- Drives a drill's idler pulley by one V-belt, which the user moves among four levels.
- Datum: the motor shaft's shoulder. Belt levels are 18.75, 30.25, 41.75 and 53.25 mm above it.
- At those levels the idler's pitch diameters are 37, 44, 66 and 74 mm. It must turn at 2,573, 1,845, 870 and 605 rpm.
- Motor: 1,400 rpm, 2.5 N m running and 4.5 N m peak. The shaft is 14 mm in diameter and 45 mm long. A flat, 5.5 mm off its axis, runs from 17 mm up to the end.
- Belt: 8 mm wide, 5 mm high, 40 degree flanks, pitch line 2 mm below its top.
- Keep within 60 mm of the axis and 80 mm above the shoulder.
- The maker has no die casting. 5,000 a year.

Idler speed times idler diameter, divided by 1,400, gives pitch diameters of 68, 58, 41 and 32 mm. The largest step is at the bottom, opposite the idler's smallest.

Aluminium keeps the load on the motor's shaft light. A sand-cast blank brings the stepped shape near size, then the grooves are turned and the bore is reamed to 14 mm.

A belt's flanks close up as it bends round small pulleys, so the grooves are cut at 34 degrees rather than 40. They are 7 mm deep, which leaves room under the 5 mm belt, so it grips by its flanks.

One M6 set screw bears on the shaft's flat. It enters through the second groove, where 17 mm of metal lies between bore and groove floor, so a 12 mm screw ends well below the belt. The top step has only 4 mm there. The hole's height, 30.25 mm above the shoulder, also falls well within the flat.

The model, in OpenSCAD:

```openscad
// Motor pulley. z = 0 is its underside, which sits 13 mm above the motor shaft's shoulder.

$fn = 96;

STEP = 11.5;
PULLEY_H = 4 * STEP;
MOTOR_STEPS = [68, 58, 41, 32];
BELT_W = 8;
BELT_PITCH = 2;
BELT_ANGLE = 40;
// a bent belt's flanks close, the more so on the small steps
GROOVE_DEPTH = 7;
GROOVE_ANGLES = [34, 38];
SMALL_STEP = 80;
MOTOR_SHAFT_D = 14;
PULLEY_SCREW_Z = 1.5 * STEP;

// Half the width of a step's groove so far under its rim; at the pitch line it is the belt's.
function groove_half(pitch_d, depth) =
    BELT_W / 2 - BELT_PITCH * tan(BELT_ANGLE / 2)
    + (BELT_PITCH - depth) * tan(GROOVE_ANGLES[pitch_d > SMALL_STEP ? 1 : 0] / 2);

// The half section's outside over all steps, from the bottom up.
function pulley_rim(steps) = [
    for (k = [0 : len(steps) - 1])
        let (
            r = steps[k] / 2 + BELT_PITCH,
            z = (k + 0.5) * STEP,
            lip = groove_half(steps[k], 0),
            floor_half = groove_half(steps[k], GROOVE_DEPTH)
        )
        each [
            [r, z - STEP / 2],
            [r, z - lip],
            [r - GROOVE_DEPTH, z - floor_half],
            [r - GROOVE_DEPTH, z + floor_half],
            [r, z + lip],
            [r, z + STEP / 2]
        ]
];

module pulley() {
    r = MOTOR_SHAFT_D / 2;
    difference() {
        rotate_extrude()
            polygon(concat([[r, 0]], pulley_rim(MOTOR_STEPS), [[r, PULLEY_H]]));
        translate([0, 0, PULLEY_SCREW_Z])
            rotate([0, 90, 0])
                cylinder(d = 6, h = MOTOR_STEPS[0]);  // M6
    }
}

pulley();
```
